A flight camera hangs between two side supports in a quadcopter's nose. Design the right-hand one.

Its anchor is a round column, 5 mm in diameter, standing between two plates 28 mm apart. From the column's axis and the lower plate, the camera's M2 side screw is 8 mm back and 15.5 mm up. With a 20 mm camera, the camera's side is 4.7 mm inboard of the column's axis. Cameras from 19 to 22 mm wide must also fit, set by hand without extra parts, and the pilot sets tilt about the side screw.

The camera weighs 10 g, so at 9 g each support carries about 0.4 N. Frontal crashes are common. Yearly need: 300. Rubbery filament cannot be printed here.

Different camera widths can be met by letting the support turn on its column. A closed sleeve with a 4.95 mm bore grips the 5 mm column lightly. At 28.2 mm high, it is also pinched by 0.2 mm between the plates. Fingers can turn it, and friction then holds it.

With the screw 8 mm behind the axis, 8° outward moves the boss about 1.2 mm, enough for a 22 mm camera when both sides turn. Turning 4° inward suits 19 mm.

Moulded TPU gives in a crash and lets the boss settle against the camera at those small angles. The web is 1.8 mm thick. A tapered boss, 5 mm across at its face, keeps the rest of the web 1.1 mm off the camera. The M2 head sits in an 8 mm recess, 0.4 mm deep.

The part in FreeCAD (millimetres):

```python
"""Right cheek. A closed sleeve that grips its column, and a web for the camera's side screw."""

import math

import FreeCAD as App
import Part
from FreeCAD import Vector

COLUMN_D, COLUMN_L = 5, 28
COLUMN_X = 14.7
M2_CLEAR = 2.2
SQUEEZE = 0.2  # by which the sleeve is taller than the gap between the plates
LEAD_IN = 0.4
CAMERA_W = 20  # FPV camera standard, between the bosses; toed 4 degrees in or 8 out, they take 19 or 22
CHEEK_GAP, BOSS_D = 22.2, 5  # between the webs, and the boss on each
CHEEK_D, CHEEK_T, CHEEK_BLEND = 7.7, 1.8, 4
CHEEK_BORE, CHEEK_H = COLUMN_D - 0.05, COLUMN_L + SQUEEZE  # a light grip, and pinched between the plates: fingers can toe it
CHEEK_EDGE = [(-8.2, 0, 0), (-11, 6.5, 10), (-21, 23, 3), (-19, CHEEK_H, 0)]  # the web's rear edge, from the lower plate to its top
CAMERA_AT = (-8, 15.5)  # M2 side screw
CAMERA_RECESS_D, CAMERA_RECESS = 8, 0.4


def lead_in(bore):
    """The cone at the foot of a sleeve's bore."""
    return Part.makeCone(bore / 2 + LEAD_IN, bore / 2, LEAD_IN)


inner, boss_h = CHEEK_GAP / 2 - COLUMN_X, (CHEEK_GAP - CAMERA_W) / 2
back = min(y for y, _, _ in CHEEK_EDGE)
boss = Vector(inner - boss_h, *CAMERA_AT)
along = Vector(1, 0, 0)

# Plan: the sleeve's round and the web, with a blend between them
radius = CHEEK_D / 2
centre = Vector(inner + radius, 0, 0)
blend_x = inner + CHEEK_T + CHEEK_BLEND
blend = Vector(blend_x, -math.sqrt((radius + CHEEK_BLEND) ** 2 - (blend_x - centre.x) ** 2), 0)
to_sleeve = (centre - blend).normalize()
on_web = blend - along * CHEEK_BLEND
on_sleeve = blend + to_sleeve * CHEEK_BLEND
on_blend = blend + (to_sleeve - along).normalize() * CHEEK_BLEND
start = Vector(inner, 0, 0)
rear_inner = Vector(inner, back, 0)
rear_outer = Vector(inner + CHEEK_T, back, 0)
plan = Part.Wire([
    Part.LineSegment(start, rear_inner).toShape(),
    Part.LineSegment(rear_inner, rear_outer).toShape(),
    Part.LineSegment(rear_outer, on_web).toShape(),
    Part.Arc(on_web, on_blend, on_sleeve).toShape(),
    Part.Arc(on_sleeve, centre + Vector(0, radius, 0), start).toShape(),
])
cheek = Part.Face(plan).extrude(Vector(0, 0, CHEEK_H))

# Side view, with the rear edge's corners rounded
corners = [*CHEEK_EDGE, (CHEEK_D, CHEEK_H, 0), (CHEEK_D, 0, 0)]
points = [Vector(-CHEEK_D, y, z) for y, z, _ in corners]
side = Part.Face(Part.makePolygon(points + points[:1])).extrude(along * (2 * CHEEK_D))
for y, z, r in corners:
    if r:
        side = side.makeFillet(r, [e for e in side.Edges if e.CenterOfMass.distanceToPoint(Vector(0, y, z)) < 0.001])
cheek = cheek.common(side)

cheek = cheek.cut(Part.makeCylinder(CHEEK_BORE / 2, CHEEK_H))
cheek = cheek.cut(lead_in(CHEEK_BORE))

cheek = cheek.fuse(Part.makeCone(BOSS_D / 2, BOSS_D / 2 + boss_h, boss_h, boss, along))
cheek = cheek.cut(Part.makeCylinder(M2_CLEAR / 2, boss_h + CHEEK_T, boss, along))
recess = boss + along * (boss_h + CHEEK_T - CAMERA_RECESS)
cheek = cheek.cut(Part.makeCylinder(CAMERA_RECESS_D / 2, CHEEK_D, recess, along))

result = cheek.removeSplitter()
Part.show(result)
```
